One box a year is needed for the middle of a rover. It houses the power board and carries the camera head, by which people lift the whole 4.9 kg rover, on its open top.

Datum: centre of the board's underside; x backward, y to the right, z up.
- Board 60 × 68 mm, ST2.2 screws at x −26 and 16, y ±17. Plugs enter from below along y ±29, x −20 to 20.
- Head plate: underside at z 61, ST2.9 screws at x −52 and 18, y ±38. Its servo hangs down to z 10.
- Side frames: inner faces at y ±46, one ST2.9 screw each side at x −24, z −1.
- Right side panel: inner face at y 47.7, leaning 7° inward, with ST2.9 screws at x −41 and 49, z 24. They also hold a 60 g transmitter.
- Both panels close in to y ±43 at the top.
- Wide harness forward at z 26 to 40; one thin lead backward at z 10 to 18.
- Outdoors, dusty.

Bosses point in three directions here and the shape flares upward, so for a single box I print it in ASA, standing on its floor with supports. The walls are 2 mm and the box is 85 mm wide, which clears the leaning panels by about 0.6 mm at the top. It is 68 mm long at the floor and widens to 109 mm above the frames.

Board posts rise 3 mm from the floor. Two long slots, 58 × 11.5 mm, let the power plugs in from below. The head plate sits on the rim and screws into four posts 10 mm deep, placed at the side walls, which take the 48 N of a lift.

The side bosses are 7.2 across and 11 mm deep. The low pair stands out past the walls to y ±45.9 and meets the frames. The two high ones are tilted 7°, square to the right panel. A window 60 × 14 mm in front passes the harness, and one 28 × 8 mm behind passes the thin lead.

The part in CadQuery (millimetres):

```python
"""Cab cover. z = 0 is the ground: the brief's datum lies at z = 191, with the same x and y."""

import math
import cadquery as cq

PILOT = 2.3
PILOT_SMALL = 1.7
SKIN = 2
FRAME_IN, FRAME_T = 46, 3
FRAME_OUT = FRAME_IN + FRAME_T
CAB_BEND_Z = 204
CAB_LEAN = 7
CAB_T = 2
ROOF_Z = 252
CAB_SCREWS, CAB_HIGH_SCREWS = [(-24, 190), (66, 190)], [(-41, 215), (49, 215)]
CAB_HALF, CAB_FLOOR = 42.5, 186
COVER_HALF = FRAME_IN - 0.1
POWER_AT = (0, 0, 191)
POWER_HOLES = [(x, y) for x in (-26, 16) for y in (-17, 17)]
PLATE_SCREWS = [(x, y) for x in (-52, 18) for y in (-38, 38)]


def cab_face(x, z, depth=0):
    """The plane on the right side panel's leaning outer face at a height, its normal pointing out."""
    lean = math.radians(CAB_LEAN)
    y = FRAME_OUT + CAB_T / 2 + CAB_T / 2 / math.cos(lean) - (z - CAB_BEND_Z) * math.tan(lean)
    out = cq.Vector(0, math.cos(lean), math.sin(lean))
    return cq.Plane(origin=cq.Vector(x, y, z) - out * depth, xDir=(1, 0, 0), normal=out)


def side_bosses(screws):
    """Where screws through the side frames enter a cover."""
    return [cq.Plane(origin=(x, s * COVER_HALF, z), xDir=(1, 0, 0), normal=(0, s, 0)) for x, z in screws for s in (-1, 1)]


def pegs(plane, points, diameter, length):
    """Cylinders that reach down from a plane."""
    return cq.Workplane(plane).pushPoints(points).circle(diameter / 2).extrude(-length)


HARNESS_Z = 224  # middle of the harness window


def make_cab_cover():
    cab = (
        cq.Workplane("XZ")
        .polyline([(-34, CAB_FLOOR), (34, CAB_FLOOR), (53, 209), (53, 217), (23, ROOF_Z), (-56, ROOF_Z), (-56, 212)])
        .close()
        .extrude(CAB_HALF, both=True)
    )
    cavity = (
        cq.Workplane("XZ")
        .polyline([(-33, CAB_FLOOR + SKIN), (33, CAB_FLOOR + SKIN), (51, 209.7), (51, 216.3), (20.4, ROOF_Z), (-54, ROOF_Z), (-54, 212.7)])
        .close()
        .extrude(CAB_HALF - SKIN, both=True)
    )
    cab = cab.cut(cavity)

    roof = cq.Plane.named("XY", origin=(0, 0, ROOF_Z))
    cab = cab.union(pegs(roof, PLATE_SCREWS, 7, 10)).cut(pegs(roof, PLATE_SCREWS, PILOT, 10))

    for plane in side_bosses(CAB_SCREWS[:1]) + [cab_face(*at, CAB_T) for at in CAB_HIGH_SCREWS]:
        cab = cab.union(pegs(plane, [(0, 0)], 7.2, 11)).cut(pegs(plane, [(0, 0)], PILOT, 11))

    power = cq.Plane.named("XY", origin=POWER_AT)
    power_h = POWER_AT[2] - CAB_FLOOR
    cab = cab.union(pegs(power, POWER_HOLES, 6.4, power_h)).cut(pegs(power, POWER_HOLES, PILOT_SMALL, power_h))

    # the power plugs go in from below
    plugs = (
        cq.Workplane("XY", origin=(1, 0, CAB_FLOOR))
        .pushPoints([(0, -28.75), (0, 28.75)])
        .rect(58, 11.5)
        .extrude(SKIN)
        .edges("|Z")
        .fillet(2)
    )
    harness = cq.Workplane("YZ", origin=(-56, 0, HARNESS_Z)).rect(60, 14).extrude(SKIN).edges("|X").fillet(4)
    front = cq.Workplane("YZ", origin=(40, 0, 205)).rect(28, 8).extrude(15).edges("|X").fillet(3)
    return cab.cut(plugs).cut(harness).cut(front)


result = make_cab_cover()
```
